This is the outer arm of a cargo drone, between its hinge and its motors. Datum: the tube's inner end, x outward.

- Hinge socket, bore 60.25, from x 0 to 92, bonded, with M5 screws from both sides at x 68.
- Cable plug inside, x 98 to 106. Rain gets in further out, and most of it must drain when the arm is folded up, 20° from upright.
- Two motor controllers, one on each side. Each needs 24 mm cable openings at x 351 and 411.
- Motor pod: clamp plates 12 thick, bore 60.08, centred at x 600 and 670, each with a 5 mm dowel from the +y side. Cables leave up and down at x 635, through 24 mm.

Full thrust lifts with 960 N at x 635. Six power and signal cables run inside. Keep it light; we need 360 a year.

The socket and the clamps fix 60 mm outside; the wall is free. At the socket's mouth thrust bends the tube with 960 N × 0.543 m = 521 N m. A 3 mm wall has a section modulus of 7,290 mm³, so it bears 71 MPa, and the tube rises by about 3.3 mm at the motors' axis. In 7075 that leaves a wide margin for the openings, at about 1 kg.

The piece is bought tube, faced to 676 mm on the lathe, which ends flush with the outer clamp plate. Chamfers of 0.5 mm lead it into the socket and clamps.

The controllers' openings lie on the sides, where lift hardly stresses the wall. The openings above and below are at the motors' axis, where bending has almost ended. The wall is tapped M5 for the socket's screws. Two 4 mm drains at x 110 sit just beyond the plug; as the folded arm leans, a little water stays in the low corner. The dowel holes are 5.05 mm and go through one wall only.

CAD program (CadQuery, mm):

```python
"""Outer tube. Here x starts at the drone's centre, so the tube's inner end is at x = 865."""

import cadquery as cq

POD_X = 1500
LEAD = 0.5
TUBE_D = 60
TUBE_WALL = 3
HINGE_X = 845
HINGE_SEAT = 18
HINGE_BOLT = 88
LINER_FLANGE = 2
LOOM_X = 118
LOOM_T = 8
WEEP_D = 4
ESC_X = 1246
POWER_PORT = -30
PHASE_PORT = 30
PORT_D = 24
POD_L = 82
POD_T = 12
DOWEL_HOLE = 5.05

OUTER_TUBE = (HINGE_X + HINGE_SEAT + LINER_FLANGE, POD_X + POD_L / 2)
POD_PLATES = [POD_X + side * (POD_L - POD_T) / 2 for side in (-1, 1)]

OUTER_BOLTS = [(HINGE_X + HINGE_BOLT, 0)]
WEEP_HOLES = [(HINGE_X + LOOM_X + LOOM_T + WEEP_D, 0)]  # they drain a folded arm
CABLE_PORTS = [(ESC_X + x, 0) for x in (POWER_PORT, PHASE_PORT)]
POD_DOWELS = [(x, 0) for x in POD_PLATES]

start, end = OUTER_TUBE
arm = (
    cq.Workplane("YZ", origin=(start, 0, 0))
    .circle(TUBE_D / 2)
    .circle(TUBE_D / 2 - TUBE_WALL)
    .extrude(end - start)
    .edges("%CIRCLE")
    .chamfer(LEAD)
)

# Holes across the arm, through both walls
arm = (
    arm.copyWorkplane(cq.Workplane("XZ"))
    .pushPoints(OUTER_BOLTS)
    .circle(5 / 2)
    .cutBlind(TUBE_D, both=True)
    .pushPoints(WEEP_HOLES)
    .circle(WEEP_D / 2)
    .cutBlind(TUBE_D, both=True)
    .pushPoints(CABLE_PORTS)
    .circle(PORT_D / 2)
    .cutBlind(TUBE_D, both=True)
)

# The pod's cable port, from top to bottom
arm = (
    arm.copyWorkplane(cq.Workplane("XY"))
    .pushPoints([(POD_X, 0)])
    .circle(PORT_D / 2)
    .cutBlind(TUBE_D, both=True)
)

# Dowel holes, through the +y wall only
arm = (
    arm.copyWorkplane(cq.Workplane("XZ"))
    .pushPoints(POD_DOWELS)
    .circle(DOWEL_HOLE / 2)
    .cutBlind(-TUBE_D)
)

result = arm
```
